- Keeps a small control board off a metal deck, so that its solder joints can't touch it.
- Datum: the deck's top face and the board's centre.
- Board: 52 mm square, 1.6 mm thick, corners of 4 mm radius, with four 3.2 mm holes 44 mm apart each way. The deck has M3 clearance holes in line with them.
- Solder tails reach 1.6 mm below the board, up to 23.5 mm from its centre lines.
- An M4 screw head, 8 mm across and 3.1 mm high, lies on the deck 19 mm left of centre and 2 mm in front. It can sit up to 2 mm further left or right, depending on how the deck is set.
- Plugs are pushed down on the board by hand, with about 20 N.
- 20 a year, indoors.

A frame under the board's edge insulates it and supports it against the plugs with little material. It prints flat in PETG, without supports.

The outline copies the board. The sides are 1.6 mm walls, whose inner faces lie 24.4 mm from the centre lines, just outside the outermost tails. Each corner fills out to an 8 mm pad with a 3.4 mm hole, so the screws clamp solid plastic.

The height is 8 mm. Over the 3.1 mm screw head and under the 1.6 mm tails, that leaves 3.3 mm of air.

One conflict remains. The screw head clears the left wall by 1.4 mm in its middle position, but it can move 2 mm. At the far left it would overlap the wall by 0.6 mm. The deck must then be set within 1.4 mm that way, or the wall filed there.

The part in CadQuery (millimetres):

```python
"""Master tray."""

import cadquery as cq

CLEAR = {2: 2.4, 3: 3.4, 4: 4.5, 5: 5.5, 8: 9}  # clearance holes by thread
MASTER_SIZE = 52
MASTER_R = 4
MASTER_HOLES = 44
TRAY_H = 8


tray = (
    cq.Workplane("XY")
    .rect(MASTER_SIZE, MASTER_SIZE)
    .extrude(TRAY_H)
    .edges("|Z")
    .fillet(MASTER_R)
    .faces(">Z")
    .workplane()
    .rect(MASTER_SIZE - 3.2, MASTER_HOLES - 2 * MASTER_R)
    .cutThruAll()
    .faces(">Z")
    .workplane()
    .rect(MASTER_HOLES - 2 * MASTER_R, MASTER_SIZE - 3.2)
    .cutThruAll()
    .faces(">Z")
    .workplane()
    .rect(MASTER_HOLES, MASTER_HOLES, forConstruction=True)
    .vertices()
    .hole(CLEAR[3])
)

result = tray
```
